The top of a 40 × 20 mm servo needs a part that houses the gears, holds the upper ends of their shafts and mounts the servo on a panel level with its lower rim, z = 0. Fixing holes are 4.5 mm, on 48.5 × 10 mm. With x = 0 at mid-length, a 13 × 3.5 mm bearing sits at x = −10.2, z = 8 to 11.5, taking 465 N sideways; its 6 mm shaft comes out through a seal of 0.8 mm cord. Two 5 × 2.8 mm bushes start at z = 7.8, at x = 0.55 and 9.55, taking up to 435 N. The largest wheel is 16.5 mm across, on the shaft; its 3 mm wide peg must be stopped 95° either side of the −x direction. Four 1.6 mm screws at (±17.4, ±7.4) end at z = 4.9. The horn pulls 153 N sideways, 15 mm above the panel. Outdoor use, −30 to 60 °C; 50,000 a year.

Bearing seats, lugs and screw bosses in one piece make this a moulding; glass-filled PA6 gives the stiffness.

Side walls are 1.4 mm and the roof 1.1 mm, with 1° of draft outside. A 15.2 mm boss surrounds the bearing, which is pressed in by 0.06 mm. Above it a 7.25 mm seat squeezes the shaft seal by 22 %, and its tapered mouth keeps the seal from being cut on the way in. The two bushes sit in bosses with 1.2 mm walls.

The lugs are 18.6 mm wide and 2.9 mm thick. Pulled across the case, the horn puts 153 × 15 ÷ (2 × 10) = 115 N on each fixing hole, 4.25 mm from the wall. On half a lug's width that is 490 N·mm ÷ 13 mm³ ≈ 38 MPa, before counting the middle rib. The holes open to the lug ends, so rubber inserts slide in.

Two buttresses inside meet the peg squarely. The screws form their thread in 1.3 mm pilots, 8 mm deep, with room beyond their tips.

The model, in CadQuery:

```python
"""Gear cover."""

from math import cos, radians, sqrt, tan
import cadquery as cq

LENGTH, WIDTH, CORNER_R = 40, 20, 1
BOTTOM_H, CASE_H, DECK_H, COVER_H = 2.5, 24, 2, 10
CASE_Z = BOTTOM_H
DECK_Z = CASE_Z + CASE_H
COVER_Z = DECK_Z + DECK_H
DRAFT, CORE_DRAFT, INSIDE_R = 1, 0.5, 0.4
LEAD_IN = 0.3
SCREW_X, SCREW_Y = 17.4, 7.4
SCREW_PILOT_D = 1.3
SCREW_PLACES = [(sx * SCREW_X, sy * SCREW_Y) for sx in (-1, 1) for sy in (-1, 1)]
MOTOR_Z = 24


class Gear:
    def __init__(self, module, teeth, shift):
        self.module, self.teeth, self.shift = module, teeth, shift


MOTOR_PINION, WHEEL_1 = Gear(0.3, 9, 0.45), Gear(0.3, 51, -0.45)  # module 0.3 is the finest hob
WHEEL_3 = Gear(0.4, 35, -0.48)
PINION_3, OUTPUT_WHEEL = Gear(0.5, 11, 0.4), Gear(0.5, 32, -0.46)
OUTPUT_X = -10.2
CENTRE_X = OUTPUT_X + PINION_3.module * (PINION_3.teeth + OUTPUT_WHEEL.teeth) / 2
MOTOR_X = CENTRE_X + WHEEL_1.module * (MOTOR_PINION.teeth + WHEEL_1.teeth) / 2
BUSH_PLACES = [(CENTRE_X, 0), (MOTOR_X, 0)]
OVERTRAVEL = 5
GEAR_ROOM = 0.2  # between tooth tips and mouldings
END_PLAY = 0.15
LAYER_GAP = END_PLAY + 0.2  # between teeth that pass over each other
WHEEL_1_H, WHEEL_2_H, WHEEL_3_H, OUTPUT_FACE = 0.9, 1.3, 2.5, 4.4
DECK_BUSH_H = 2
COVER_BUSH_D, COVER_BUSH_H = 5, 2.8  # at stall the centre pin puts 30 MPa on their seats
BUSH_PROUD = 0.2
BUSH_WALL = 1.2
DECK_BUSH_Z = MOTOR_Z
GEAR_1_Z = DECK_BUSH_Z + DECK_BUSH_H
WHEEL_2_Z = GEAR_1_Z + WHEEL_1_H + LAYER_GAP
GEAR_3_Z = WHEEL_2_Z + WHEEL_2_H + LAYER_GAP
TRAIN_TOP = GEAR_3_Z + OUTPUT_FACE + LAYER_GAP + WHEEL_3_H
COVER_BUSH_Z = TRAIN_TOP + END_PLAY
UPPER_BEARING_D, UPPER_BEARING_W = 13, 3.5
UPPER_BEARING_Z = TRAIN_TOP + LAYER_GAP
BEARING_PRESS = 0.06
BEARING_LEDGE, BEARING_RELIEF_H = 0.8, 0.15  # each seat's floor touches the outer ring only
STOP_PEG_W = 3
SHAFT_RING_SEAT_D = 7.25
SHAFT_RING_SEAT_H = 0.95
SHAFT_HOLE_D = 6.3
SHAFT_RING_LEAD_L, SHAFT_RING_LEAD_ANGLE, SHAFT_RING_LEAD_R = 0.25, 20, 0.1  # lead-in to ISO 3601-2, its mouth wider than the free ring
EDGE_R, BLEND_R = 0.6, 0.25
COVER_WALL, COVER_ROOF = 1.4, 1.1
PAD_W, PAD_END_X, PAD_H, PAD_EDGE_R = 14.6, 17, 1.6, 0.4
BOSS_D, BOSS_H, COLLAR_D, COLLAR_H, COLLAR_CHAMFER = 15.2, 2.3, 11, 2.9, 0.15
LABEL_W, LABEL_END_X, LABEL_BITE_R, LABEL_CORNER_R, LABEL_T, LABEL_ROOM = 12.4, 15.6, 10.7, 0.6, 0.1, 0.15
LUG_SPAN, LUG_W, LUG_H, LUG_R, LUG_BLEND_R = 54.2, 18.6, 2.9, 1, 0.6
LUG_HOLE_X, LUG_HOLE_Y, LUG_HOLE_D, LUG_GAP = 48.5, 10, 4.5, 2.8  # standard servo mounting pattern
RIB_W, RIB_H, RIB_L = 1.5, 3, 5.6
CORNER_BOSS_R, PILOT_DEPTH = 2, 8
PAD_WALL, PAD_ROOF, ROOF_RIB_W = 1.2, 1.1, 0.8
STOP_L, STOP_Y = 4.5, 5.3  # the buttresses that the upper peg meets
CEILING_Z = COVER_Z + COVER_H - COVER_ROOF


def tip_radius(gear):
    return gear.module * (gear.teeth / 2 + 1 + gear.shift)


def rounded_rect(length, width, radius):
    return cq.Sketch().rect(length, width).vertices().fillet(radius).reset()


def column(x, radius, bottom, top):
    """A cylinder on the centre line, between two heights."""
    return cq.Workplane(origin=(x, 0, bottom)).circle(radius).extrude(top - bottom)


def turned(*profile):
    """A solid of revolution about Z from (radius, z) corners."""
    return cq.Workplane("XZ").polyline(profile).close().revolve(360, (0, 0, 0), (0, 1, 0))


def pad_outline(width, end_x, z):
    """An oblong from the output axis to end_x."""
    centres = end_x - width / 2 - OUTPUT_X
    return cq.Workplane(origin=(OUTPUT_X + centres / 2, 0, z)).slot2D(centres + width, width)


def stop_blocks(length, inner_y, bottom, top):
    """The two blocks that a peg of the output gear meets squarely, OVERTRAVEL past each end of the travel."""
    lean = radians(OVERTRAVEL)
    face = [(OUTPUT_X + STOP_PEG_W / 2 / cos(lean) + y * tan(lean), y) for y in (WIDTH / 2, inner_y)]
    back = face[1][0] + length
    return (
        cq.Workplane(origin=(0, 0, bottom))
        .polyline([*face, (back, inner_y), (back, WIDTH / 2)])
        .close()
        .extrude(top - bottom)
        .mirror("XZ", union=True)
    )


def press_seat(diameter, mouth, floor):
    """A round seat between two heights, with a lead-in at its mouth."""
    r = diameter / 2
    return turned((0, mouth), (r + 0.1, mouth), (r, mouth + LEAD_IN), (r, floor), (0, floor))


def shaft_ring_seat():
    """The room above the upper bearing: a relief over its inner ring, a lead-in with rounded edges, and the land that the shaft ring seals on."""
    relief, r = UPPER_BEARING_D / 2 - 2 * BEARING_LEDGE, SHAFT_RING_SEAT_D / 2
    mouth = (r + SHAFT_RING_LEAD_L * tan(radians(SHAFT_RING_LEAD_ANGLE)), BEARING_RELIEF_H)
    throat = (r, BEARING_RELIEF_H + SHAFT_RING_LEAD_L)
    profile = (
        cq.Sketch()
        .polygon([(0, 0), (relief, 0), (relief, BEARING_RELIEF_H), mouth, throat, (r, SHAFT_RING_SEAT_H), (0, SHAFT_RING_SEAT_H), (0, 0)])
        .vertices(cq.selectors.NearestToPointSelector(mouth) + cq.selectors.NearestToPointSelector(throat))
        .fillet(SHAFT_RING_LEAD_R)
        .reset()
    )
    return cq.Workplane("XZ").placeSketch(profile).revolve(360, (0, 0, 0), (0, 1, 0))


def gear_chamber():
    """The room inside the gear cover, from its rim."""
    ceiling, top = CEILING_Z - COVER_Z, COVER_H + PAD_H - PAD_ROOF
    stop, bush = GEAR_3_Z + OUTPUT_FACE + LAYER_GAP - COVER_Z, COVER_BUSH_Z + BUSH_PROUD - COVER_Z
    seat = UPPER_BEARING_Z + UPPER_BEARING_W - COVER_Z
    bush_boss_r = COVER_BUSH_D / 2 + BUSH_WALL
    room = (
        cq.Workplane()
        .placeSketch(rounded_rect(LENGTH - 2 * COVER_WALL, WIDTH - 2 * COVER_WALL, CORNER_R))
        .extrude(ceiling, taper=CORE_DRAFT)
        .faces(">Z")
        .edges()
        .fillet(INSIDE_R)
    )
    # screw bosses
    room = room.cut(
        cq.Workplane(origin=(0, 0, ceiling))
        .rarray(2 * (SCREW_X + CORNER_BOSS_R), 2 * (SCREW_Y + CORNER_BOSS_R), 2, 2)
        .placeSketch(rounded_rect(4 * CORNER_BOSS_R, 4 * CORNER_BOSS_R, CORNER_BOSS_R))
        .extrude(-ceiling, taper=CORE_DRAFT)
    )
    # room for the output gear and its peg
    room = room.union(
        cq.Workplane(origin=(OUTPUT_X, 0, 0))
        .circle(tip_radius(OUTPUT_WHEEL) + GEAR_ROOM)
        .extrude(ceiling, taper=CORE_DRAFT)
    )
    # the pad is cored out round the bush bosses
    core = (
        pad_outline(PAD_W - 2 * PAD_WALL, PAD_END_X - PAD_WALL, ceiling)
        .extrude(top - ceiling)
        .cut(column(OUTPUT_X, BOSS_D / 2 + 0.1, ceiling, top))
        .cut(cq.Workplane(origin=(0, 0, ceiling)).pushPoints(BUSH_PLACES).circle(bush_boss_r).extrude(top - ceiling))
        .cut(cq.Workplane(origin=(0, 0, ceiling)).rect(LENGTH, ROOF_RIB_W).extrude(top - ceiling))
    )
    room = room.union(core).faces(">Z").edges().fillet(INSIDE_R / 2)
    # the bosses hold the bushes over all but BUSH_PROUD of their length
    room = room.cut(
        cq.Workplane(origin=(0, 0, bush)).pushPoints(BUSH_PLACES).circle(bush_boss_r).extrude(ceiling - bush)
    )
    # stops, which pass the bearing and clear wheel 3
    room = room.cut(
        stop_blocks(STOP_L, STOP_Y, stop, top)
        .cut(column(OUTPUT_X, UPPER_BEARING_D / 2 + 0.1, stop, top))
        .cut(column(CENTRE_X, tip_radius(WHEEL_3) + GEAR_ROOM, stop, top))
    )
    # seats for the bearing's outer ring and the shaft ring
    room = room.union(press_seat(UPPER_BEARING_D - BEARING_PRESS, ceiling, seat).translate((OUTPUT_X, 0, 0)))
    room = room.union(shaft_ring_seat().translate((OUTPUT_X, 0, seat)))
    for x in (CENTRE_X, MOTOR_X):
        room = room.union(press_seat(COVER_BUSH_D, bush, COVER_BUSH_Z + COVER_BUSH_H - COVER_Z).translate((x, 0, 0)))
    return room


cover = (
    cq.Workplane()
    .placeSketch(rounded_rect(LENGTH, WIDTH, CORNER_R))
    .extrude(COVER_H, taper=DRAFT)
    .faces(">Z")
    .edges()
    .fillet(EDGE_R)
)

# label pad, round boss and collar
cover = (
    cover.union(pad_outline(PAD_W, PAD_END_X, COVER_H).extrude(PAD_H, taper=3 * DRAFT))
    .faces(">Z")
    .edges()
    .fillet(PAD_EDGE_R)
)
cover = cover.edges(
    cq.selectors.BoxSelector((-LENGTH / 2 + 2, -8, COVER_H - 0.01), (LENGTH / 2 - 2, 8, COVER_H + 0.01))
).fillet(BLEND_R)
for diameter, height in ((BOSS_D, BOSS_H), (COLLAR_D, COLLAR_H)):
    cover = (
        cover.union(cq.Workplane(origin=(OUTPUT_X, 0, COVER_H)).circle(diameter / 2).extrude(height, taper=3 * DRAFT))
        .faces(">Z")
        .edges()
        .fillet(PAD_EDGE_R / 2)
    )
label = (
    pad_outline(LABEL_W + 2 * LABEL_ROOM, LABEL_END_X + LABEL_ROOM, COVER_H + PAD_H)
    .extrude(-LABEL_T)
    .cut(column(OUTPUT_X, LABEL_BITE_R - LABEL_ROOM, COVER_H, COVER_H + PAD_H))
    .edges("|Z")
    .edges("<X")
    .fillet(LABEL_CORNER_R + LABEL_ROOM)
)
cover = cover.cut(label)

# lugs, each with two open holes and a rib
tip_x, tip_y = LUG_SPAN / 2, LUG_HOLE_Y / 2 + LUG_GAP / 2 + 0.01
lugs = (
    rounded_rect(LUG_SPAN, LUG_W, LUG_R)
    .rarray(LUG_HOLE_X, LUG_HOLE_Y, 2, 2)
    .circle(LUG_HOLE_D / 2, mode="s")
    .reset()
    .rarray(LUG_SPAN, LUG_HOLE_Y, 2, 2)
    .rect(LUG_SPAN - LUG_HOLE_X, LUG_GAP, mode="s")
    .reset()
    .clean()
    .vertices(
        cq.selectors.BoxSelector((tip_x - 0.01, -tip_y, -1), (tip_x + 0.01, tip_y, 1))
        + cq.selectors.BoxSelector((-tip_x - 0.01, -tip_y, -1), (-tip_x + 0.01, tip_y, 1))
    )
    .fillet(LEAD_IN)
    .reset()
)
cover = cover.union(cq.Workplane().placeSketch(lugs).extrude(LUG_H, taper=DRAFT))

# blend at the roots
toe = LENGTH / 2 + LUG_BLEND_R - 0.1
mid_x, mid_z = toe - LUG_BLEND_R * sqrt(0.5), LUG_BLEND_R * (1 - sqrt(0.5))
cover = cover.union(
    cq.Workplane("XZ", origin=(0, 0, LUG_H))
    .moveTo(-toe, 0)
    .lineTo(toe, 0)
    .threePointArc((mid_x, mid_z), (toe - LUG_BLEND_R, LUG_BLEND_R))
    .lineTo(-toe + LUG_BLEND_R, LUG_BLEND_R)
    .threePointArc((-mid_x, mid_z), (-toe, 0))
    .close()
    .extrude(WIDTH / 2 - CORNER_R, both=True)
)
wall = LENGTH / 2 - (LUG_H + RIB_H) * tan(radians(DRAFT))
cover = cover.union(
    cq.Workplane("XZ", origin=(0, 0, LUG_H))
    .polyline([(-wall - RIB_L, 0), (wall + RIB_L, 0), (wall, RIB_H), (-wall, RIB_H)])
    .close()
    .extrude(RIB_W / 2, both=True)
)

# inside
cover = (
    cover.cut(gear_chamber())
    .cut(column(OUTPUT_X, SHAFT_HOLE_D / 2, COVER_H, COVER_H + COLLAR_H))
    .faces(">Z")
    .edges(cq.selectors.RadiusNthSelector(0))
    .chamfer(COLLAR_CHAMFER)
)
cover = cover.cut(
    cq.Workplane().pushPoints(SCREW_PLACES).circle(SCREW_PILOT_D / 2).extrude(PILOT_DEPTH, taper=CORE_DRAFT)
)

result = cover
```
